A wearable walking assist is lifted and carried by a handle at the front of its saddle. The handle also holds the stop button. 30 a year.

Datum N is the axis, across the saddle, of the seat pan's round nose.
- The pan's outside is a 40 mm radius about N; the handle sits against its front.
- From 5 mm above N the pan's front is open, 76 mm wide, for the fingers. The foam cushion stands 9 mm behind the grip, and gives way to them.
- Two 2.9 x 19 tapping screws come level from behind, 5 mm below N and 16 mm either side of the middle. Their heads bear 31 mm in front of N.
- The stop button has an M12 barrel, an 18 mm head that stands 8 mm above its panel, and a nut 14 mm across flats. It reaches 13 mm behind its seat.
- Its lead leaves through a 13 mm hole in the pan, on the middle line, 17 mm below N.
- Load: 150 N on the grip, up or fore and aft.
- Either palm must find the button, but carrying must not press it.

The handle needs a closed loop for the fingers and a hollow for the switch in one piece. At this number a mould never pays, so it is printed in nylon powder and painted.

The loop is 102 mm wide at the top and 58 mm at the foot. The grip bar is 13 x 13 mm with 5 mm rounded edges. 150 N in the middle of the 74 mm slot gives 150 x 74 / 4 = 2,775 N mm, about 10 MPa, which PA12 carries easily.

Cheeks run back from the loop and are cut to the pan's curve, so they bear on a broad face. A face only pushes, though: the two screws hold the handle on. A push aft is worst for them. It acts 31 mm above the face's upper edge, and the screws lie 8 mm below that edge, so they pull with 150 x 31 / 8 = 580 N, or 290 N each. On 8 mm of full thread that is 290 / (3.14 x 2.9 x 8) = 4 MPa in shear, which PA12 carries. The screws bite about 10 mm deep in 2.2 mm pilot holes.

The button sits below the slot, in a well 22 mm wide and 5 mm deep. Its head stands only 3 mm out: a palm strikes it, while fingers in the slot stay clear. The panel behind it is 2.5 mm thick, and the space behind that is hollow for nut and lead.

CAD program (build123d, mm):

```python
"""Front handle. X runs to the rear, Y up and Z to the wearer's left; N lies at X = -50, Y = -75."""

import functools
import math
from build123d import *

KNUCKLE = 8
KNUCKLE_GAP = 1.1
KNUCKLE_BASE = 22.7
YOKE_FRONT = 123.5
YOKE_CHEEK = 9.5
PAN_BEND = (22, -2)
PAN_R = 110
PAN_T = 3
PAN_NOSE, PAN_NOSE_R = (-50, -75), 37
HANDLE_SCREWS = ((-80, 16), (-80, -16))
HANDLE_FOOT, HANDLE_LEAN, HANDLE_H, HANDLE_T, HANDLE_TOP_W, HANDLE_FOOT_W = (-103, -109), 8, 74, 13, 102, 58
HANDLE_SCOOP = (36, 22, 7)  # the ramp under the hand slot: width, start and depth
STOP_BUTTON_H, STOP_WELL, STOP_PANEL = 14, (22, 5), 2.5  # on the handle's front, under either palm and clear of the grip; its head stands 3 out of a well


def polar(r, angle, about=(0, 0)):
    return about[0] + r * math.cos(math.radians(angle)), about[1] + r * math.sin(math.radians(angle))


def slope(line):
    return math.degrees(math.atan2(line[1][1] - line[0][1], line[1][0] - line[0][0]))


KNUCKLES = [YOKE_FRONT + YOKE_CHEEK + KNUCKLE_GAP + base + right for base in (0, KNUCKLE_BASE) for right in (0, KNUCKLE + KNUCKLE_GAP)]  # front faces of the legs' hinge knuckles, behind the seat; here they only set where seat_side ends at the rear
YOKE_IN = (KNUCKLES[0] - KNUCKLE_GAP, KNUCKLES[-1] + KNUCKLE + KNUCKLE_GAP)
UP = (Align.CENTER, Align.CENTER, Align.MIN)


def closed(spans):
    """A face from (start, middle, end) arcs or single points, joined by straight lines."""
    edges = []
    for span, following in zip(spans, spans[1:] + spans[:1]):
        if len(span) == 3:
            edges.append(Edge.make_three_point_arc(*span))
        if math.dist(span[-1], following[0]) > 1e-6:
            edges.append(Edge.make_line(span[-1], following[0]))
    face = Face(Wire(edges))
    return Sketch([face if face.normal_at().Z > 0 else -face])


def belt(circles):
    """The outline that runs anticlockwise round circles (x, y, r); a negative r is a hollow, 0 a corner."""
    ways = [slope((a, b)) - math.degrees(math.asin((b[2] - a[2]) / math.dist(a[:2], b[:2]))) - 90 for a, b in zip(circles, circles[1:] + circles[:1])]
    spans = []
    for (x, y, r), come, go in zip(circles, ways[-1:] + ways, ways):
        turn = (go - come) % 360 if r > 0 else -((come - go) % 360)
        spans.append([polar(r, come + turn * f, (x, y)) for f in ((0, 0.5, 1) if r else (0,))])
    return closed(spans)


def cornered(points):
    """A polygon (x, y, r) with each corner rounded by its r."""
    spans = []
    for a, p, b in zip(points[-1:] + points, points, points[1:] + points[:1]):
        r, come, go = (*p, 0)[2], slope((a, p)), slope((p, b))
        turn = (go - come + 180) % 360 - 180
        side = math.copysign(90, turn)
        centre = polar(r, come + side, polar(-r * math.tan(math.radians(abs(turn) / 2)), come, p))
        spans.append([polar(r, come - side + turn * f, centre) for f in (0, 0.5, 1)] if r else [p[:2]])
    return closed(spans)


def softened(sketch, r, where=lambda v: True):
    """The sketch with its sharp corners rounded."""
    face = sketch.faces()[0]
    kink = lambda v: abs(Vector.dot(*[e.tangent_at(0 if (e @ 0 - Vector(v)).length < 1e-4 else 1) for e in face.edges() if min((e @ t - Vector(v)).length for t in (0, 1)) < 1e-4][:2])) < 0.999
    return Sketch([face.fillet_2d(r, [v for v in face.vertices() if where(v) and not any(e.is_closed and (e @ 0 - Vector(v)).length < 1e-4 for e in face.edges()) and kink(v)])])


def layer(sketch, z0, z1, mode=Mode.ADD, on=Plane.XY):
    """Extrudes a sketch from one level to another."""
    return extrude(on.offset(min(z0, z1)) * sketch, abs(z1 - z0), dir=on.z_dir, mode=mode)


def rounds(points, d, z0, z1, mode=Mode.SUBTRACT, on=Plane.XY):
    """Holes, or bosses, from one level to another."""
    with Locations(*[on.location * Pos(*p, min(z0, z1)) for p in points]):
        Cylinder(d / 2, abs(z1 - z0), align=UP, mode=mode)


def slab(sketch, z0, z1, edge=0, faces=(0, -1)):
    """A sketch extruded as a solid of its own, with the edges of its faces rounded."""
    solid = Solid.extrude(Pos(0, 0, z0) * sketch.faces()[0], (0, 0, z1 - z0))
    return solid.fillet(edge, [e for k in faces for e in solid.faces().sort_by(Axis.Z)[k].edges()]) if edge else solid


ALONG_X = Plane(origin=(0, 0, 0), x_dir=(0, 1, 0), z_dir=(1, 0, 0))  # sketch (Y, Z), along X


def seat_side(lift=0):
    """All that lies above the seat pan's top, lowered by lift, in side view."""
    return belt([(*PAN_NOSE, PAN_NOSE_R + lift), (*PAN_BEND, PAN_R + lift), (YOKE_IN[0] - 2, -8, 2 + lift), (111, 60, 30 + lift), (-70, 60, 30 + lift)])


def handle_plane():
    """On the handle's front: x across, y up it, z to the rear."""
    return Plane((*HANDLE_FOOT, 0), x_dir=(0, 0, -1), z_dir=(*polar(1, HANDLE_LEAN), 0))


def stop_panel():
    """The floor of the stop button's well; its z points forward."""
    return Plane(handle_plane().from_local_coords((0, STOP_BUTTON_H, STOP_WELL[1])), x_dir=(0, 0, 1), z_dir=-handle_plane().z_dir)


@functools.cache
def make_front_handle():
    top, foot, (width, start, deep) = HANDLE_TOP_W / 2, HANDLE_FOOT_W / 2, HANDLE_SCOOP
    outline = belt([(foot - 12, 12, 12), (top - 16, HANDLE_H - 16, 16), (16 - top, HANDLE_H - 16, 16), (12 - foot, 12, 12)])
    slot = belt([(22, 45, 8), (29, 53, 8), (-29, 53, 8), (-22, 45, 8)])
    with BuildPart() as handle:
        add(handle_plane() * slab(outline - slot, 0, HANDLE_T, 5))
        cheeks = belt([(foot - 12, 13, 11), (foot - 2, 38, 8), (2 - foot, 38, 8), (12 - foot, 13, 11)]) - belt([(22, 45, 10), (29, 53, 10), (-29, 53, 10), (-22, 45, 10)])
        layer(softened(cheeks, 1.5), HANDLE_T / 2, 44, on=handle_plane())
        layer(seat_side(PAN_T), -70, 70, Mode.SUBTRACT)
        ramp = handle_plane().location * Pos(0, start) * Rot(math.degrees(math.atan(deep / 16)), 0, 0)
        add(ramp * slab(cornered([(-width / 2, -5), (width / 2, -5), (width / 2 + 5, 24), (-width / 2 - 5, 24)]), -12, 0, 2.5, (-1,)), mode=Mode.SUBTRACT)
        layer(cornered([(5 - foot, 4.5, 6), (foot - 5, 4.5, 6), (foot + 1, 24, 3), (-1 - foot, 24, 3)]), STOP_WELL[1] + STOP_PANEL, 44, Mode.SUBTRACT, handle_plane())  # hollow behind the button
        rounds([(0, 0)], STOP_WELL[0], 0, 10, on=stop_panel())
        rounds([(0, 0)], 12.2, -STOP_PANEL, 0, on=stop_panel())
        rounds(HANDLE_SCREWS, 2.2, -101, -80, on=ALONG_X)
    return handle.part


result = make_front_handle()
```
